On a servo motor shaft, 19 x 40 mm with a 6 mm key and an M6 thread in its end, this piece drives three gears of a robot joint reducer at 1,907 rpm with 4 N m, rising to about 16 N m at an emergency stop. Measured from its motor end, the gears lie between 58 and 65 mm, with axes 33.75 mm from the shaft's, and have 41 teeth of module 1.25 at 20 degrees with a profile shift of -0.35; a wall with a 30 mm opening follows at 66.5 mm. The motor's bearings carry it, mesh play should total 0.06 mm, a fitter must be able to draw it on from the front, and the yearly need is 12,000.

The centre distance leaves a pinion too small to bore for the shaft: 2 × 33.75/1.25 - 41 = 13 teeth, with a root of 14 mm against 19 mm. So the pinion stands ahead of the shaft, on one piece with a 32 mm hub. The profile shift of +0.35 matches the gears and prevents undercut. At 9 mm wide, it covers their 7 mm with 1 mm over at each side.

The hub takes 30 mm of the shaft in an H7 bore. A 26 mm recess behind the bore lets the keyway's slotting tool run out, and 3.3 mm of hub remains at the keyway's corners. A 6.6 mm hole through the pinion passes the M6 draw screw.

The neck is 13.5 mm, just below the tooth roots, and 19 mm long, so that the hob clears the hub. The piece is turned from 16MnCr5 bar. The teeth are carburised and the hub is masked, then the bore is ground.

The part in build123d (millimetres):

```python
"""Input gear."""

from math import acos, cos, degrees, pi, radians, sin, tan
from build123d import *

MODULE = 1.25
PINION_TEETH = 13
PRESSURE_ANGLE, SHIFT, BACKLASH = 20, 0.35, 0.03  # the backlash comes off each wheel
PINION_TIP_D = MODULE * (PINION_TEETH + 2 + 2 * SHIFT)
CHAMFER = 0.5
ROOT_R = 0.4
PINION_W, INPUT_NECK_D, INPUT_NECK_L, INPUT_HUB_D, INPUT_HUB_L = 9, 13.5, 19, 32, 38
MOTOR_SHAFT_D, MOTOR_BORE_L, KEY_W, KEYWAY_TOP = 19, 30, 6, 12.3  # H7 bore for a 19 x 40 shaft to IEC 60072, DIN 6885 keyway
CHIP_ROOM_D, CHIP_ROOM_W, DRAW_HOLE_D = 26, 3, 6.6  # keyway run-out; hole for the M6 draw screw
INPUT_L = INPUT_HUB_L + INPUT_NECK_L + PINION_W


def polar(radius, angle):
    return radius * cos(radians(angle)), radius * sin(radians(angle))


def half_section(*corners):
    """A section to revolve about Z. A corner is (diameter, z), with a chamfer (+) or a radius (-) as a third size."""
    with BuildSketch() as section:
        with BuildLine():
            Polyline([(c[0] / 2, c[1]) for c in corners], close=True)
        make_face()
        for d, z, size in (c for c in corners if len(c) == 3):
            corner = section.vertices().sort_by_distance((d / 2, z, 0))[0]
            if size > 0:
                chamfer(corner, size)
            else:
                fillet(corner, -size)
    return Plane.XZ * section.sketch


def all_round(line, count):
    """The edges of one tooth, repeated about Z."""
    return [turn * edge for turn in PolarLocations(0, count) for edge in line.edges()]


def flank_angle(radius, module, teeth, shift=0, backlash=0):
    """Half the angle that an involute tooth takes up at a radius."""
    alpha, pitch_r = radians(PRESSURE_ANGLE), module * teeth / 2
    thickness = module * (pi / 2 + 2 * shift * tan(alpha)) - backlash
    roll = acos(min(1, pitch_r * cos(alpha) / radius))
    return degrees(thickness / 2 / pitch_r + tan(alpha) - alpha - tan(roll) + roll)


def tooth_gaps(module, teeth, shift, backlash, tip_d):
    """All that lies round involute teeth that are hobbed in a blank of tip_d, the first on +X."""
    over_tip_r, root_r = tip_d / 2 + module / 10, module * (teeth / 2 + shift - 1.25)
    start_r = max(root_r, module * teeth / 2 * cos(radians(PRESSURE_ANGLE)))
    radii = [start_r + (over_tip_r - start_r) * (k / 5) ** 1.5 for k in range(6)]
    flank = [(r, flank_angle(r, module, teeth, shift, backlash)) for r in radii]
    foot, pitch = flank[0][1], 360 / teeth
    with BuildLine() as tooth:
        for side in (-1, 1):
            Spline([polar(r, side * a) for r, a in flank])
            if start_r > root_r:
                Line(polar(root_r, side * foot), polar(start_r, side * foot))
        CenterArc((0, 0), over_tip_r, -flank[-1][1], 2 * flank[-1][1])
        CenterArc((0, 0), root_r, foot, pitch - 2 * foot)
    with BuildSketch() as gaps:
        Circle(over_tip_r + module)
        make_face(all_round(tooth.line, teeth), mode=Mode.SUBTRACT)
    return gaps.sketch


floor, pinion_start = MOTOR_BORE_L + CHIP_ROOM_W, INPUT_L - PINION_W
with BuildPart() as gear:
    revolve(half_section(
        (MOTOR_SHAFT_D, 0, CHAMFER), (INPUT_HUB_D, 0, CHAMFER), (INPUT_HUB_D, INPUT_HUB_L, CHAMFER),
        (INPUT_NECK_D, INPUT_HUB_L, -ROOT_R), (INPUT_NECK_D, pinion_start), (PINION_TIP_D, pinion_start),
        (PINION_TIP_D, INPUT_L, CHAMFER), (0, INPUT_L), (0, floor),
        (CHIP_ROOM_D, floor), (CHIP_ROOM_D, MOTOR_BORE_L), (MOTOR_SHAFT_D, MOTOR_BORE_L)), Axis.Z)
    gaps = tooth_gaps(MODULE, PINION_TEETH, SHIFT, BACKLASH, PINION_TIP_D)
    extrude(Pos(0, 0, pinion_start) * gaps, PINION_W, dir=(0, 0, 1), mode=Mode.SUBTRACT)
    Hole(DRAW_HOLE_D / 2)
    Box(KEYWAY_TOP, KEY_W, MOTOR_BORE_L, align=(Align.MIN, Align.CENTER, Align.MIN), mode=Mode.SUBTRACT)

result = gear.part
```
